We need 200 frames a year to hold a touch display in the chest of a hospital robot and fill the gap round it. With the datum at the screen's centre on the shell's outer face: the shell is 2.8 mm thick and curves back about 4.5 mm at 90 mm to each side, and its opening is 197.8 x 141.8 mm with 5.4 mm corners; the display measures 192 x 128 x 8 mm, its back lies 16 mm behind the datum, and its 2.9 x 9.5 mm tapping screws enter from behind, through straps 2 mm thick, at 40 mm to each side and 78 mm up and down. Below, inside the shell, another part's flange, 94 mm wide with a round top, reaches to 76 mm under the centre. The frame is wiped with disinfectant, and fingers press on the glass.

The front follows a curved shell while the back holds a flat display, so the wall changes thickness all over. Powder-printed PA12 makes that without a tool, and black paint gives a face that can be wiped.

The visible frame is 197 x 141 mm and fills the opening with 0.4 mm all round. It stands 0.3 mm proud of the shell. The display drops into a pocket of 192.8 x 128.8 mm from behind, up to the tape on the front lip. A finger's push goes through its four screws into the frame, and from there into the glue. The window is 186 x 118 mm, set 2 mm low.

At the sides only 2.1 mm is left beside the display. The bonding flanges therefore run along the top and bottom, 13 mm high and 185 mm wide, behind the shell. They also carry the four screw holes, 2.3 mm across and 9 mm deep. The lower flange is cut away 0.5 mm clear of the neighbour's round top.

Disinfectant has two ways into the robot that need a seal. A pocket 8.2 mm deep would clear the display but leave 0.2 mm open between lip and glass. The pocket is therefore 8.7 mm deep, and a closed-cell sponge tape 2 mm wide and 1 mm thick is squeezed to 0.7 mm there; the lip keeps over 2 mm of thickness at the sides. The 0.4 mm gaps at the sides have no flange behind them, so at assembly a 3 mm bead of neutral-cure silicone closes each one from behind, round the corners to the flanges.

The part in FreeCAD (millimetres):

```python
"""Screen bezel.

The tower is the robot's upright body, a column that swells into the chest. The origin lies on its axis, on the floor;
z points up and the front faces -y. The brief's datum is at (0, -208, 977).
"""

import math
import FreeCAD as App
import Part
from FreeCAD import Vector

FRONT_WALL = 2.8
BOND = 0.15
TILT = 9  # the sections that shape the shell's skin slope down toward the front
SEAM_Y = 12
COLUMN_PLAN = [(0, -188), (45, -182.5), (80, -170), (105, -156), (124, -142), (143, -124), (162, -100), (180, -68), (190.5, -30), (193, 12)]
CHEST_PLAN = [(0, -208), (50, -206.6), (90, -203.5), (116, -198.5), (135, -183), (155, -151), (173, -111), (185, -70), (191, -30), (193, 12)]
CHIN_LOW, CHIN_HIGH = 668, 800
SCREEN_Z, SCREEN_W, SCREEN_H, SCREEN_BACK = 977, 197, 141, -192
DISPLAY_W, DISPLAY_H, DISPLAY_T, DISPLAY_SCREWS = 192, 128, 8, (40, 78)
TAPE_ROOM = 0.7  # a sponge tape 1 thick is squeezed to this between lip and glass
OVAL_Z = 809
OVAL_W = 80
OVAL_H = 170


def tan(degrees):
    return math.tan(math.radians(degrees))


SIDES = (-1, 1)


def tower_point(k, height):
    """Point k of the tower's half outline, where the column swells into the chest."""
    t = min(max((height - CHIN_LOW) / (CHIN_HIGH - CHIN_LOW), 0), 1)
    x, y = (a + (b - a) * t * t * (3 - 2 * t) for a, b in zip(COLUMN_PLAN[k], CHEST_PLAN[k]))
    return Vector(x, y, 0)


def spline(points):
    """A curve that passes point i at parameter i."""
    curve = Part.BSplineCurve()
    curve.interpolate(Points=points, Parameters=[float(i) for i in range(len(points))])
    return curve


def tower_outline(height, inset, back=()):
    """The outline of the front shell in plan, as one curve from side to side."""
    last = len(CHEST_PLAN) - 1
    half = [tower_point(k, height) for k in range(last + 1)] + [Vector(CHEST_PLAN[last][0] + (y - SEAM_Y) * tan(2.5), y, 0) for y in back]
    points = [Vector(-p.x, p.y, 0) for p in half[:0:-1]] + half
    curve = spline(points)
    moved = []
    for i, point in enumerate(points):
        k = min(abs(i - len(half) + 1), last)
        way = curve.tangent(float(i))[0]
        inward = Vector(-way.y, way.x, 0)
        swell = tower_point(k, height + 0.5) - tower_point(k, height - 0.5)
        slope = Vector(math.copysign(1, point.x) * swell.x, swell.y, 0).dot(inward)
        moved.append(point + inward * (inset * math.hypot(1, slope)))
    return moved


def tower_section(height, inset):
    points = [Vector(p.x, p.y, height + p.y * tan(TILT)) for p in tower_outline(height, inset, (60, 120, 190, 260))]
    return Part.Wire([spline(points).toShape(), Part.LineSegment(points[-1], points[0]).toShape()])


def tower_skin(inset):
    sections = [tower_section(height, inset) for height in range(380, 1341, 24)]
    return Part.makeLoft(sections, True, False, False, 8)


def corners(x, y):
    return [(sx * x, sy * y) for sx in SIDES for sy in SIDES]


def rounded(width, height, radius, z, depth):
    """A block with rounded corners that reaches forward from the back of the screen."""
    block = Part.makeBox(width, depth, height, Vector(-width / 2, SCREEN_BACK - depth, z - height / 2))
    return block.makeFillet(radius, [e for e in block.Edges if e.BoundBox.YLength > depth / 2])


def oval(grow, depth):
    """An upright slot that reaches forward from the back of the screen."""
    r = OVAL_W / 2 + grow
    low = OVAL_Z - (OVAL_H - OVAL_W) / 2
    high = OVAL_Z + (OVAL_H - OVAL_W) / 2
    y = SCREEN_BACK
    outline = Part.Wire([
        Part.LineSegment(Vector(r, y, low), Vector(r, y, high)).toShape(),
        Part.Arc(Vector(r, y, high), Vector(0, y, high + r), Vector(-r, y, high)).toShape(),
        Part.LineSegment(Vector(-r, y, high), Vector(-r, y, low)).toShape(),
        Part.Arc(Vector(-r, y, low), Vector(0, y, low - r), Vector(r, y, low)).toShape(),
    ])
    return Part.Face(outline).extrude(Vector(0, -depth, 0))


bezel = rounded(SCREEN_W - 12, SCREEN_H + 26, 6, SCREEN_Z, 30)
bezel = bezel.common(tower_skin(FRONT_WALL + BOND))
bezel = bezel.cut(oval(7.5, 30))
bezel = bezel.fuse(rounded(SCREEN_W, SCREEN_H, 5, SCREEN_Z, 30)).removeSplitter()
bezel = bezel.common(tower_skin(-0.3))
bezel = bezel.cut(rounded(DISPLAY_W + 0.8, DISPLAY_H + 0.8, 1, SCREEN_Z, DISPLAY_T + TAPE_ROOM))
bezel = bezel.cut(rounded(DISPLAY_W - 6, DISPLAY_H - 10, 2, SCREEN_Z - 2, 30))
for x, z in corners(*DISPLAY_SCREWS):
    bezel = bezel.cut(Part.makeCylinder(2.3 / 2, 18, Vector(x, SCREEN_BACK + 9, SCREEN_Z + z), Vector(0, -1, 0)))

result = bezel.removeSplitter()
Part.show(result)
```
